A container of up to 4.5 t is lifted by a forklift from either long side. Between its two side sills, something must guide each tine across and help to carry the floor.

- Tines: 200 x 75 mm. They enter through sleeves in the sills, 244 mm wide inside and open from 43 to 137 mm above ground.
- The tines must lift on these sleeves, not on this part.
- The sills' inner faces are 1,890 mm apart.
- The floor sheet lies on it, 151 mm above ground.
- Two further fork guides, 260 mm wide and 110 mm high, end against its outer side, centred 750 mm to each side of its mid-length.
- A 100 kg person may step on the floor at mid-span.
- Nothing may hang lower than the sills, 15 mm above ground.
- Water and dirt must fall out.
- 80 are needed a year.

An inverted channel does both jobs: its top carries the floor and its legs steer the tine. It is laser cut from 4 mm mild steel and folded twice, 260 mm wide and 110 mm high. The underside is open, so water and dirt drop out.

Inside it is 252 mm wide, 4 mm more at each side than the sleeves. A tine that leaves the first sleeve therefore meets no edge where the channel begins. The ceiling lies at 147 mm, 10 mm above the sleeves' roof, so the sills take the lift, provided that the tines reach through the far sleeve, 2,090 mm from the near sill's outer face. A tine of 1,200 mm would press up on the ceiling with some 19 kN and bend the channel at about 330 MPa, beyond its yield. The container's lifting instructions must therefore call for tines of at least 2,090 mm.

The legs make it a beam. A 100 kg person at mid-span gives 981 x 1,890 / 4 = 464,000 N mm. With a section modulus of 26,500 mm³ that is 17 MPa, against a yield of 235.

Its length of 1,890 mm fills the space between the sills, and its legs give the end guides 102 mm of flat face to be welded to. The top 8 mm are the bend, so the end guides' top sheets meet a groove there, 1 mm wide at its root and 8 mm at the top. It is filled with weld and ground flush before the floor goes on.

The model, in build123d:

```python
"""Cross tunnel. It runs along Y, with its mid-length at y = 0; its top is z = 0, which lies 151 mm above ground."""

from collections import defaultdict
from build123d import *

WIDTH = 2100
PROUD = 5  # the corner fittings stand beyond the frame
SKIN_Y = WIDTH / 2 - PROUD
THICK = 4
SILL_D = 100
INNER_Y = SKIN_Y - SILL_D
TUNNEL_W, TUNNEL_H = 260, 110


def fold(line, t, plane, length, inside=None):
    """A sheet t thick, folded along its middle line and centred on the plane; the inside radius is t unless given."""
    points, r = [Vector(p) for p in line], inside or t
    ways = [(b - a).normalized() for a, b in zip(points, points[1:])]
    left, right, bends = [], [], defaultdict(list)
    for p, before, after in zip(points, ways[:1] + ways, ways + ways[-1:]):
        mitre = Vector(0, 0, 1).cross(before + after) * (t / 2 / (1 + before.dot(after)))
        left.append(p + mitre)
        right.append(p - mitre)
        if abs(turn := before.cross(after).Z) > 1e-6:
            bends[r if turn > 0 else r + t].append(p + mitre)
            bends[r + t if turn > 0 else r].append(p - mitre)
    with BuildSketch(plane.offset(-length / 2)) as profile:
        Polygon(*right, *left[::-1], align=None)
        for radius, spots in bends.items():
            fillet([v for v in profile.vertices() if any((Vector(v) - s).length < 1e-4 for s in spots)], radius)
    extrude(profile.sketch, length, dir=plane.z_dir)


length = 2 * INNER_Y

u, z = (TUNNEL_W - THICK) / 2, -THICK / 2
with BuildPart() as p:
    fold([(-u, -TUNNEL_H), (-u, z), (u, z), (u, -TUNNEL_H)], THICK, Plane.XZ, length)

result = p.part
```
